Four legs carry a 3.2 kg drone above wet sand, each between a socket under an arm and a socket on a ground skid. One leg should fit all four corners. Distances run down the leg from the upper socket's floor.
- Upper socket: 10.15 mm bore, 15 mm deep, with an M3 bolt across it at 10.5.
- Lower socket: 10.15 mm bore, floor at 112.25, with a 2 mm spring pin across it at 101.75. Seen along the leg, the pin is 42.4 degrees off square to the bolt: one way on two corners, the other way on the other two.
- The skid's axis crosses at 119.75.
- The leg leans 24 degrees from vertical, in the plane square to the bolt.
- Hard landing: 47 N, straight up at the skid's axis.
- Salt water and sand; 12,000 a year.

The landing force acts 104.75 x sin 24 = 42.6 mm to the side of the upper socket's mouth, so the leg has to take 2.0 N m there. A 10 x 1 mm tube in 6061-T6 has a section modulus of 58 mm³, which gives 35 MPa, far below its yield. The bolt lies along the neutral axis of that bending, so its 3.1 mm hole costs almost no strength.

Tube needs no tooling beyond a saw stop and a drill jig. It is cut to 111.8 mm to stand between the two socket floors, then tumbled and anodised against salt. That leaves 0.45 mm to spare at the foot. A length of 112.2 mm would leave only 0.05 mm, less than a saw stop holds: a tube 0.2 mm too long would strike the lower floor with its pin hole still 0.15 mm out of line. At 111.8 mm the same error leaves 0.25 mm clear. The jig sets all the holes from the upper end, so the saw's error falls at the foot; the bolt and the pin hold the leg in place.

At the foot I drill two 2 mm holes through the same point, 42.4 degrees either way. Each leg uses one of them. The spare hole means one part instead of a left and a right, and bending is small so near the skid.

CAD program (CadQuery, mm):

```python
"""Leg."""

import math
import cadquery as cq

ARM_ANGLE = 45
SKID_Z = 7
TUBE_D = 10
TUBE_WALL = 1
LEG_SPLAY = 24
LEG_PAD_Z = 119.5
BRACKET_BOLT = 10.5
LEG_TOP_GAP = 3.4
LEG_FOOT_GAP = 7.5
LEG_PLAY = 0.4  # room for the saw's error, over the lower socket's floor
BOLT_HOLE = 3.1
TEE_PIN = (2, 12)
TEE_PIN_UP = 18


def cos(a):
    return math.cos(math.radians(a))


def tan(a):
    return math.tan(math.radians(a))


LEG_RISE = LEG_PAD_Z - SKID_Z
LEG_LENGTH = round(LEG_RISE / cos(LEG_SPLAY) - LEG_TOP_GAP - LEG_FOOT_GAP - LEG_PLAY, 1)
FOOT_TURN = math.degrees(math.atan(cos(LEG_SPLAY) * tan(ARM_ANGLE)))  # of the lower socket's pin about the leg, either way
FOOT_HOLE_Z = TEE_PIN_UP + LEG_TOP_GAP - LEG_RISE / cos(LEG_SPLAY)

leg = cq.Workplane("XY").circle(TUBE_D / 2).circle(TUBE_D / 2 - TUBE_WALL).extrude(-LEG_LENGTH)

bolt = cq.Workplane("XZ").center(0, -BRACKET_BOLT).circle(BOLT_HOLE / 2).extrude(TUBE_D, both=True)
leg = leg.cut(bolt)

pin = cq.Workplane("YZ").center(0, FOOT_HOLE_Z).circle(TEE_PIN[0] / 2).extrude(TUBE_D, both=True)
for a in (FOOT_TURN, -FOOT_TURN):  # one for each hand
    leg = leg.cut(pin.rotate((0, 0, 0), (0, 0, 1), a))

result = leg
```
